Job: close a helium-filled disk drive for good. The part lies on the rim of a base in cast aluminium A380 and has to make a gas-tight joint all round that lasts five years.

The rim's top is machined bare and flat. It measures 101.0 x 146.4 mm outside with corners of about 2 mm, and its opening is 99 x 144.4 mm with 3.5 mm corners. Inside the opening an inner cover carries adhesive film, 80 x 122 mm, level with the rim, which will support the middle.

The drive may grow by at most 0.4 mm above the rim, and that includes any joint bead and bulge. Inside pressure is 0.85 bar absolute; outside it varies with weather and altitude. Two million a year are needed, at low cost.

A fused metal joint keeps helium in for years, so the cover is aluminium, to weld to the aluminium rim. A plain sheet would thin out the casting's silicon, and a seam low in silicon can crack as it freezes; brazing sheet has a silicon-rich cladding that feeds the seam. Whether the cladding brings enough silicon is to be tested.

The sheet is 0.2 mm thick. That uses half of the 0.4 mm and leaves the rest for bead and bulge. It needn't be stiff, because the film bonds it to the inner cover.

At 100.4 x 145.8 mm it overlaps the opening by 0.7 mm on every side and stays about 0.3 mm inside the rim's outer edge. The seam therefore has metal under it, and the cover can't overhang if it is laid slightly off. Corners are 2 mm, to follow the rim. A flat blank with no forming is the cheapest piece that does this.

CAD program (OpenSCAD, mm):

```openscad
// Outer cover.

$fn = 96;

HEIGHT = 25.9;
Z_LIP = 25.7;
LID = [100.4, 145.8, 2];  // width, height, corner radius
LID_T = HEIGHT - Z_LIP;

module rounded_rect(w, h, r) {
    offset(r = r)
        square([w - 2 * r, h - 2 * r], center = true);
}

linear_extrude(height = LID_T)
    rounded_rect(LID[0], LID[1], LID[2]);
```
